Please design the ring that gives a float's end cap something true to seal against. The float is an oval tube with semicircular ends, bore 171 × 115 mm, and that bore is too rough for an O-ring.

All depths are from the tube's end. The cap's screws pass through the tube wall at 7 mm, and its spigot fills the bore down to 13 mm. A bulkhead may stand at 34 mm. The cap carries a soft O-ring of 3.5 mm cord, centred at 22 mm, in a groove whose root is an oval of 158 × 102 mm. The groove's shoulders measure 163.8 × 107.8 mm. We want about 15 % squeeze all round.

The cap is pushed on by hand and comes off for service, so the O-ring mustn't be cut. Fresh and brackish water, light pressure only. 160 a year.

The O-ring's groove sets the bore. An oval of 164 × 108 mm leaves a gland 3 mm deep, so the 3.5 mm cord is squeezed 14 %, and the groove's shoulders keep 0.1 mm of clearance a side.

The ring is 20 mm long and sits from 14 to 34 mm deep. That puts the sealing face inboard of the screw holes, so they can't leak past it.

In its groove the free O-ring stands 0.5 mm a side proud of the bore. A lead-in at 30 degrees to the axis opens the mouth by 1.5 mm a side, so the cord enters with 1 mm to spare and is squeezed gradually at the end of a 2.6 mm long cone.

I rout it from phenolic laminate sheet, which doesn't corrode and takes adhesive well. Bore, lead-in and outline are cut in one set-up, with a finishing pass on each wall. The outline leaves 0.15 mm all round for adhesive, and the wall is 3.35 mm.

CAD program (FreeCAD, mm):

```python
"""Mouth ring. Gives the cap's O-ring a machined bore, inboard of the screw holes, and a lead-in of 30 degrees.

z = 0 is the face with the lead-in, 14 mm from the tube's end; the ring runs into the tube towards -z.
"""

import math
import FreeCAD as App
import Part
from FreeCAD import Vector

BOND = 0.15  # bond line between ring and tube
FLOAT_W = 120
FLOAT_WALL = 2.5
FLOAT_H = 176  # whole depth from keel to deck, partly under water
MOUTH_T = 20
MOUTH_LAND = 6
MOUTH_LEAD = 1.5


def flat_oval(z, inset):
    """The tube's section, for the pieces that are cut from sheet."""
    r = FLOAT_W / 2 - inset
    y = (FLOAT_H - FLOAT_W) / 2
    return Part.Wire([
        Part.LineSegment(Vector(r, -y, z), Vector(r, y, z)).toShape(),
        Part.Arc(Vector(r, y, z), Vector(0, y + r, z), Vector(-r, y, z)).toShape(),
        Part.LineSegment(Vector(-r, y, z), Vector(-r, -y, z)).toShape(),
        Part.Arc(Vector(-r, -y, z), Vector(0, -y - r, z), Vector(r, -y, z)).toShape(),
    ])


ring = Part.Face(flat_oval(0, FLOAT_WALL + BOND)).extrude(Vector(0, 0, -MOUTH_T))
bore = Part.Face(flat_oval(0, MOUTH_LAND)).extrude(Vector(0, 0, -MOUTH_T))
lead = Part.makeLoft([flat_oval(0, MOUTH_LAND - MOUTH_LEAD), flat_oval(-MOUTH_LEAD / math.tan(math.radians(30)), MOUTH_LAND)], True, True)

result = ring.cut(bore).cut(lead)
Part.show(result)
```
